For the free end of a bendable metal spout we need a tip that shapes the stream and serves as a grip for aiming.

Datum: the spout's cut end.

- Spout: 9 mm outside, bore 5 mm, chrome plated. Its windings have a pitch of 2.8 mm and leave grooves 0.3 mm deep; the first two lie 1.4 and 4.2 mm back from the end.
- Flow: about 2.8 l/min of water-based cleaner at low pressure. The tip must not throttle it.
- The user pulls and twists the tip many times a day with wet, greasy fingers. It must not come off or scratch.
- Its look should match the spout.

Quantity is 20,000 a year.

C260 brass is ductile enough to crimp, does not rust and takes chrome to match the spout. The nozzle is drilled, turned and parted off from bar in one set-up, then deburred and plated.

A socket 12 mm deep slips over the spout's end. A thread would need a fitting on the spout, so I crimp instead: the socket is made 0.2 mm wide, then closed, and a bead is rolled 0.3 mm into the second groove, 4.2 mm from the spout's end. The windings then hold it against a pull. The socket's wall is 1 mm, thin enough to roll. Pull-off force is to be tested.

The bore is 5.5 mm, wider than the spout's 5, so the tip is not the narrowest place. At 2.8 l/min the stream leaves at about 2 m/s.

It is 33 mm long, enough for two fingers and a thumb. The outside is 11 mm and tapers over the last 16 to 7.5, which keeps 1 mm of wall at the tip. A 0.4 mm chamfer breaks the socket's outer edge. Wet fingers slide off the tip's rim, and a sharp edge there would scratch them. So the rim has a 0.3 mm chamfer outside, cut before parting off, which leaves a face 0.7 mm wide. The bore's edge there is deburred after parting off.

The part in FreeCAD (millimetres):

```python
"""Nozzle. From its socket's mouth at z = 0 to its tip; the spout's cut end lies at z = 12. As crimped (spread = 0), or with the socket wider by spread."""

from math import radians, tan

import FreeCAD as App
import Part
from FreeCAD import Vector

TAPER = 0.5
SPOUT_D = 9
WINDING_PITCH = 2.8
WINDING_DEPTH = 0.3
NOZZLE_D, NOZZLE_TIP_D, NOZZLE_BORE, NOZZLE_L, NOZZLE_TAPER, NOZZLE_SOCKET = 11, 7.5, 5.5, 33, 16, 12
NOZZLE_CHAMFER = 0.4
RIM_CHAMFER = 0.3  # outside the tip's rim, where fingers slide off; the bore's edge there is deburred
DRILL_POINT = 118
BEAD_Z = NOZZLE_SOCKET - 1.5 * WINDING_PITCH  # the crimp rolls the socket's wall in between two windings


def lean(height, angle=TAPER):
    return height * tan(radians(angle))


spread = 0

socket, sleeve = (SPOUT_D + spread) / 2, (NOZZLE_D + spread) / 2
bead = [] if spread else [(0, BEAD_Z - WINDING_PITCH / 2), (WINDING_DEPTH, BEAD_Z), (0, BEAD_Z + WINDING_PITCH / 2)]
profile = [
    (socket, 0),
    (sleeve - NOZZLE_CHAMFER, 0),
    (sleeve, NOZZLE_CHAMFER),
    *[(sleeve - depth, z) for depth, z in bead],
    (sleeve, NOZZLE_SOCKET),
    (NOZZLE_D / 2, NOZZLE_L - NOZZLE_TAPER),
    (NOZZLE_TIP_D / 2, NOZZLE_L - RIM_CHAMFER),
    (NOZZLE_TIP_D / 2 - RIM_CHAMFER, NOZZLE_L),
    (NOZZLE_BORE / 2, NOZZLE_L),
    (NOZZLE_BORE / 2, NOZZLE_SOCKET + lean(socket - NOZZLE_BORE / 2, 90 - DRILL_POINT / 2)),
    (socket, NOZZLE_SOCKET),
    *[(socket - depth, z) for depth, z in bead[::-1]],
]
outline = Part.makePolygon([Vector(r, 0, z) for r, z in profile + profile[:1]])
nozzle = Part.Face(outline).revolve(Vector(0, 0, 0), Vector(0, 0, 1), 360).removeSplitter()

result = nozzle
Part.show(result)
```
